- Balances part of the load on the lever of a weighing cell.
- Adds 41 g, within 1 g, centred 90 mm along the beam from the lever's pivot.
- Hangs under the beam, which is 6.5 mm wide there. One M3 screw comes down through the beam and reaches 5 mm below it. The weight must not swing round on that screw.
- Free room below the beam: 52 mm across, 17 mm down, and from 85 to 95 mm from the pivot. The lever moves 0.4 mm each way, and nothing may touch.
- The wall at 85 mm belongs to a pot with a strong magnet in it; any pull from it would be read as load.
- Dry, 15 to 35 °C; 3,000 a year.

The room holds 52 x 10 x 17 mm, or 8.8 cm³. In aluminium, 41 g needs 15 cm³ and does not fit. Carbon steel fits, but the magnet would pull on it. Brass needs 4.8 cm³ and is not magnetic.

I saw it from stock flat bar, 15.9 x 7.9 mm, at a length of 39 mm. The saw cut sets the mass: 1 mm of length is about 1 g. With the 7.9 mm side along the beam, 1 mm stays free at each face.

A notch 6.6 mm wide and 1 mm deep across the top fits over the beam and stops the weight from turning. An M3 thread 7 mm deep in the notch takes the screw with some to spare.

CAD program (FreeCAD, mm):

```python
"""Counterweight. Balances half the capacity, so that the coil pushes as hard with the pan empty as it pulls at full load. Its notch keys it to the beam."""

from math import radians, tan
import FreeCAD as App
import Part
from FreeCAD import Vector

COUNTER = (39, 7.938, 15.875)
COUNTER_KEY = (6.6, 1)

PITCH = {2.5: 0.45, 3: 0.5, 4: 0.7}
TOP = Vector(0, 0, 1)


def tapped(holes):
    """Cutters for holes (mouth, normal of the face, thread, depth, through); a blind one is drilled 4 pitches deeper."""
    cutters = []
    for at, normal, d, depth, through in holes:
        r, core, end = d / 2, (d - PITCH[d]) / 2, depth + 4 * PITCH[d]
        down = -normal
        cutters.append(Part.makeCylinder(r, depth, at, down))
        if not through:
            cutters.append(Part.makeCylinder(core, end, at, down))
            cutters.append(Part.makeCone(core, 0, core * tan(radians(31)), at + down * end, down))
    return cutters


COUNTER_HOLES = [(Vector(0, 0, 0), TOP, 3, 7, False)]

width, depth = COUNTER_KEY
length, thickness, height = COUNTER
counterweight = Part.makeBox(length, thickness, height, Vector(-length / 2, -thickness / 2, depth - height))
counterweight = counterweight.cut(Part.makeBox(width, thickness, depth, Vector(-width / 2, -thickness / 2, 0)))
for cutter in tapped(COUNTER_HOLES):
    counterweight = counterweight.cut(cutter)

result = counterweight.removeSplitter()
Part.show(result)
```
